On each side of a toy drone a square brass strut turns at 360 rpm and carries a light ring. This part gives the strut a round running surface and passes 0.25 A to it from a spring brush. Distances are along the shaft from the craft's middle. The strut is a brass tube 4.00 mm square with 0.5 mm corners and a 0.2 mm wall. It starts at 18 mm, against the 5.6 mm shoulder of a plastic core that fills it up to 25 mm. The bearing is a plain 6.35 mm hole in a plastic wall from 22.3 to 23.5 mm. The wall is split level with the axis, so the shaft is laid into the lower half before the upper one closes over it. The brush rides at 19.4 mm, 3.1 mm from the axis, and its tip rises outward to 20.7 mm. Inside the wall there's room for 8 mm diameter. When somebody pushes on the ring, the bearing takes up to 52 N; when they pull it outward, the strut may move no more than about 0.3 mm. It runs dry. 200,000 a year.

One brass piece can do three jobs: journal, contact track and end stop. I turn it from free-cutting C360 bar and broach the bore square. The bore is 3.96 mm, so it presses on the strut with 0.04 mm of interference, which fixes it and makes the electrical joint. Its corners are rounded 0.35 mm, tighter than the strut's, so the flats do the gripping.

The outside is 6.2 mm over 18 to 23.8 mm, which leaves 0.15 mm of play in the bearing and about 0.45 mm of wall at the bore's corners. The bearing pressure is at most 52 / (6.2 × 1.2) = 7 MPa, low enough for a plastic wall.

A 7.6 mm shoulder has its face at 22.0 mm, so it meets the wall after 0.3 mm of outward travel. Its back slopes at 45° and starts at 20.8 mm, clear of the brush's tip. A countersink at the outer end helps it onto the strut.

The model, in build123d:

```python
"""Slip collar. Journal and slip ring in one, pressed on its strut with the countersunk end first; Z is the shaft."""

from build123d import *

FAIRING_X = 23.5
END_WALL = 1.2
PRESS = 0.04
STRUT = 4
STRUT_FROM = 18
SLIP_D, SLIP_FROM, SLIP_TO = 6.2, STRUT_FROM, 23.8  # collar and strut both stop on the core's shoulder
SLIP_BORE = STRUT - PRESS
SLIP_ROUND = 0.35
SLIP_MOUTH = 5
SLIP_CHAMFER = 0.2
SHOULDER_D, SHOULDER_W, SHOULDER_PLAY = 7.6, 0.5, 0.3
SHOULDER_X, SHOULDER_CONE = FAIRING_X - END_WALL - SHOULDER_PLAY, (SHOULDER_D - SLIP_D) / 2  # its back slopes at 45 degrees, clear of the brush's tip


def upright(points, plane=Plane.XZ):
    """A sketch of a section, to revolve or extrude."""
    with BuildSketch(plane) as sketch:
        Polygon(*points, align=None)
    return sketch.sketch


UP = (Align.CENTER, Align.CENTER, Align.MIN)
DOWN = (Align.CENTER, Align.CENTER, Align.MAX)

with BuildPart() as collar:
    with Locations((0, 0, SLIP_FROM)):
        Cylinder(SLIP_D / 2, SLIP_TO - SLIP_FROM, align=UP)
    chamfer(collar.edges().filter_by(GeomType.CIRCLE), SLIP_CHAMFER)
    root, rim, back = SLIP_D / 2, SHOULDER_D / 2, SHOULDER_X - SHOULDER_W
    shoulder = [(root, back - SHOULDER_CONE), (rim, back), (rim, SHOULDER_X - SLIP_CHAMFER), (rim - SLIP_CHAMFER, SHOULDER_X), (root, SHOULDER_X)]
    revolve(upright(shoulder), Axis.Z)
    with Locations((0, 0, SLIP_TO)):
        Cone(SLIP_MOUTH / 2 - 1, SLIP_MOUTH / 2, 1, align=DOWN, mode=Mode.SUBTRACT)
    with BuildSketch():
        RectangleRounded(SLIP_BORE, SLIP_BORE, SLIP_ROUND)
    extrude(amount=SLIP_TO, mode=Mode.SUBTRACT)

result = collar.part
```
